Two small servo motors in a robot's forearm each drive a toothed belt, and each needs a mount that also lets the fitter set the belt's tension. The motor is 40 mm square, with a 30 mm pilot 2.5 mm high and four 3.4 mm holes on a 46 mm circle through its 5 mm flange. It hangs through a window in an 8 mm aluminium wall, 52 mm long in the belt's direction and 44 mm across; the motor's front face lies level with the wall's outer face. From that face the pulley begins at 5.5 mm. The wall has an M4 thread on each side of the motor, 33 mm from its axis along the belt's line. The belt pulls with about 50 N at peak torque, and its centres need 1 mm of adjustment either way. That makes 1,000 pieces a year.

A flat plate bridges the window lengthwise, so this is laser-cut sheet: 3 mm DC01, zinc plated, 80 by 42 mm with round ends. It overlaps the wall by 14 mm at each end.

Three millimetres is enough for the motor's pilot, which stays below the surface, and gives M3 threads six turns. The plate carries those threads itself, so the motor is screwed on from behind, through its flange, and no nuts or heads stand under the pulley. The gap to the pulley is 2.5 mm.

The middle hole is 30.2 mm and centres the motor. At each end a slot for the M4 screw runs along the belt's line and lets the plate slide 1.5 mm either way, more than the 1 mm asked. The fitter pulls the motor back until the belt is tight, then clamps both screws. At 50 N of belt pull, friction under two M4 heads holds easily.

The part in build123d (millimetres):

```python
"""Motor plate."""

import math
from typing import NamedTuple
from build123d import *

class Seat(NamedTuple):
    """A round machined seat: its floor lies on the plane, and it is cut over rise."""
    name: str
    plane: Plane
    d: float
    rise: float
    cored: float = 0  # the hole that is there before
    fit: bool = False  # H7, with a lead-in at its mouth
    stretch: float = 0  # between the centres of a seat with two round ends


class Holes(NamedTuple):
    """Holes from the plane down. kind: drill (through), blind, tap (blind), tap through, ream, or spot (a flat floor)."""
    name: str
    plane: Plane
    points: list
    d: float
    depth: float
    kind: str = "drill"


class Motor(NamedTuple):
    side: float
    flange: float
    stator: float
    brake_d: float
    brake: float
    encoder_d: float
    encoder: float
    pilot_d: float
    pilot: float
    circle: float
    screw: int
    journal: float
    shaft_d: float
    shaft: float
    key: int
    plug: tuple  # for power and brake: its height and width
    lead: float


def ring(d, count, start=0.0):
    return [polar(d / 2, start + 360 * k / count) for k in range(count)]


def polar(r, angle):
    return r * math.cos(math.radians(angle)), r * math.sin(math.radians(angle))


def facing(origin, normal):
    return Plane(origin, x_dir=(0, 1, 0) if abs(normal[0]) > 0.5 else (1, 0, 0), z_dir=normal)


def up(z, x=0.0, y=0.0):
    return facing((x, y, z), (0, 0, 1))


CENTRE = [(0, 0)]
PITCH = {3: 0.5, 4: 0.7, 5: 0.8, 6: 1.0, 8: 1.25, 12: 1.75, 16: 2.0, 20: 1.5}  # M20 x 1.5 is the conduit thread of EN 60423
CLEAR = {3: 3.4, 4: 4.5, 5: 5.5, 6: 6.6, 8: 9.0, 16: 18.0}
LEAD_IN = 0.5
SMALL = Motor(40, 5, 50, 32, 20, 30, 14, 30, 2.5, 46, 3, 8, 8, 16, 3, (7, 10), 4)
MOTOR_PLATE, MOTOR_PLATE_SCREWS = (80, 42, 3), ring(66, 2)


def turned(profile, plane=Plane.XY, mode=Mode.ADD):
    with BuildSketch(Plane(plane.origin, x_dir=plane.x_dir, z_dir=-plane.y_dir)) as half:
        Polygon(*[(d / 2, z) for d, z in profile], align=None)
    revolve(half.sketch, Axis(plane.origin, plane.z_dir), mode=mode)


def disc(d, z0, z1, plane=Plane.XY, points=CENTRE, mode=Mode.ADD):
    with BuildSketch(plane.offset(z0)) as circles:
        with Locations(*points):
            Circle(d / 2)
    extrude(circles.sketch, z1 - z0, dir=plane.z_dir, mode=mode)


def machine(features):
    """Cuts the seats and holes out of the piece that is being built."""
    with BuildPart(mode=Mode.PRIVATE) as drills:
        for f in features:
            if isinstance(f, Holes):
                disc(f.d, -f.depth, 0, f.plane, f.points)
                if f.kind == "tap":
                    disc(f.d - PITCH[f.d], -f.depth - 3 * PITCH[f.d], -f.depth, f.plane, f.points)
    for f in features:
        if isinstance(f, Seat) and f.stretch:
            with BuildSketch(f.plane) as face:
                SlotCenterToCenter(f.stretch, f.d, rotation=90)
            extrude(face.sketch, f.rise, mode=Mode.SUBTRACT)
        elif isinstance(f, Seat):
            mouth = [(f.d, f.rise - LEAD_IN), (f.d + 2 * LEAD_IN, f.rise)] if f.fit else [(f.d, f.rise)]
            turned([(0, 0), (f.d, 0), *mouth, (0, f.rise)], f.plane, Mode.SUBTRACT)
    if drills.part:
        add(drills.part, mode=Mode.SUBTRACT)


def motor_holes(m, x=0.0, y=0.0):
    return [(x + a, y + b) for a, b in ring(m.circle, 4, 45)]


MOTOR_PLATE_HOLES = [Holes("motor screws", up(MOTOR_PLATE[2]), motor_holes(SMALL), SMALL.screw, MOTOR_PLATE[2], "tap through")]

with BuildPart() as p:
    with BuildSketch():
        SlotOverall(*MOTOR_PLATE[:2])
        Circle(SMALL.pilot_d / 2 + 0.1, mode=Mode.SUBTRACT)
        with Locations(*MOTOR_PLATE_SCREWS):  # the slots tension the belt
            SlotCenterToCenter(3, CLEAR[4], mode=Mode.SUBTRACT)
    extrude(amount=MOTOR_PLATE[2])
    machine(MOTOR_PLATE_HOLES)

result = p.part
```
